Inside a vacuum pump, this part carries 7 kV from the feedthrough's pin to two thin straps near the middle of the neck.

Measured from the neck's axis, the 5 mm pin ends in a shoulder at 48 mm. From it an M4 thread projects 6.5 mm towards the axis. The straps' eyes meet at 12 mm. Each is 0.5 mm thick with a 4.5 mm hole, and they are held by a lock washer 0.9 mm thick and an M4 nut 3.2 mm high.

The feedthrough is fitted and removed with this part on it, through a port of 16 mm bore whose inner end is 51.5 mm from the axis. Port and neck are earthed; keep 5.5 mm from them. The nut is tightened through the pump's inlet, where a second tool can hold your part.

It is baked at 250 °C in ultra-high vacuum, so no gas may be trapped. We build 300 pumps a year, with one in each.

A plain 304L rod of 6 mm needs no turning on its outside, only its ends. It leaves 1 mm of wall round an M4 thread. Its nearest earthed edge is the port's inner end, √(3.5² + 5²) = 6.1 mm away; an 8 mm rod would leave 5.3 mm, too little.

The body is 36 mm long, from the pin's shoulder to the straps. One end is tapped 7.6 mm deep, so the 6.5 mm pin thread doesn't bottom and the shoulders meet. The other end has a 7 mm M4 stud, enough for eyes, washer and nut, which take 5.1 mm. Its first 1.5 mm is left plain at 4 mm, so the eyes centre on a smooth shank and not on thread crests.

A 2.5 mm cross hole, 8 mm from the tapped end, opens just beyond the pin's tip and vents the blind thread. It also takes a holding pin, so that the rod can't turn while the nut is tightened.

The part in CadQuery (millimetres):

```python
"""Extension rod. z = 0 is the tapped end, on the pin's shoulder 48 mm from the neck's axis; z runs towards that axis."""

import cadquery as cq

EDGE = 0.5
PITCH = {3: 0.5, 4: 0.7, 5: 0.8, 6: 1}
ROD_D, ROD_L, ROD_THREAD = 6, 36, 7
VENT_D, VENT_Z = 2.5, 8
ROD_TAP = 7.6
ROD_DRILL = 10

rod = (
    cq.Workplane("XY")
    .circle(ROD_D / 2)
    .extrude(ROD_L)
    .faces(">Z")
    .workplane()
    .circle(4 / 2)
    .extrude(ROD_THREAD)  # the thread runs out on a plain shank, which centres the eyes
    .faces(">Z")
    .chamfer(EDGE)
)
rod = rod.faces("<Z").workplane().hole(4, ROD_TAP)
rod = rod.faces("<Z").workplane().hole(4 - PITCH[4], ROD_DRILL)

# vents the thread, and takes a holding pin while the nut is tightened
vent = (
    cq.Workplane("XZ", origin=(0, 0, VENT_Z))
    .circle(VENT_D / 2)
    .extrude((ROD_D + 1) / 2, both=True)
)
rod = rod.cut(vent)

result = rod
```
